- Task: guide a vertical steel rod that slides up and down under a drone, and take all its side load.
- Datum: rod axis, top of a tray 2.66 mm thick with a 6 mm H7 hole.
- Rod: 3 mm, smooth in its lower part and threaded M3 above. At its lowest position the smooth part ends 4.4 mm below the datum. It slides at 5 mm/s over 82 mm.
- A hub on the rod rises to 25 mm below the datum.
- Above the tray, a housing with an 8.05 mm bore must be centred on the rod. A bearing starts 3 mm above the datum.
- Side load: 6.6 N with the rod near its lowest position, where it also puts 0.26 N m of bending on the lower end.
- No regular oiling. Two a year.

Bending sets the length of this guide, because a short bore would pinch the rod at its edges. A running land about 16 mm long keeps the edge pressure near 2.6 MPa (260 + 6.6 x 8 = 313 N mm about its middle, over 3 x 16² / 6, plus the side force). Phosphor bronze runs on steel at that pressure and low speed with little care.

It is turned in one piece and the bore is reamed to 3.03 mm.

- **Land:** it lies low, from 20.4 to 4.8 mm below the tray's top, so only smooth rod touches it. Above, the bore opens to 3.3 mm and clears the thread.
- **Lower end:** 18 mm below the tray, it stays 4.4 mm clear of the raised hub.
- **Outside:** 6.02 mm presses into the 6 mm hole.
- **Flange:** 8 mm across and 2 mm high, it stops the press fit, centres the housing and stays 1 mm under the bearing.

The model, in FreeCAD:

```python
"""Guide sleeve. Pressed into the tray, whose top is z = 0. It takes the hub's side load on the rod's smooth part, and its flange centres the housing above the tray."""

import FreeCAD as App
import Part
from FreeCAD import Vector

PLATE = 2.66
LEAD_IN = 0.3
ROD_SEAT = 3.03
GUIDE_D = 6.02
GUIDE_BELOW = 18
GUIDE_LAND = 16
GUIDE_EASE = 3.3
GUIDE_FLANGE = 8
GUIDE_FLANGE_H = 2


def turned(profile):
    """A solid of revolution about z from its (radius, z) corners."""
    points = [Vector(r, 0, z) for r, z in profile]
    face = Part.Face(Part.makePolygon(points + points[:1]))
    return face.revolve(Vector(0, 0, 0), Vector(0, 0, 1), 360)


end, outside, flange = -PLATE - GUIDE_BELOW, GUIDE_D / 2, GUIDE_FLANGE / 2

result = turned([(ROD_SEAT / 2 + LEAD_IN, end), (outside - LEAD_IN, end), (outside, end + LEAD_IN), (outside, 0), (flange, 0), (flange, GUIDE_FLANGE_H - LEAD_IN),
               (flange - LEAD_IN, GUIDE_FLANGE_H), (GUIDE_EASE / 2, GUIDE_FLANGE_H), (GUIDE_EASE / 2, end + GUIDE_LAND), (ROD_SEAT / 2, end + GUIDE_LAND - 0.1),
               (ROD_SEAT / 2, end + LEAD_IN)])
Part.show(result)
```
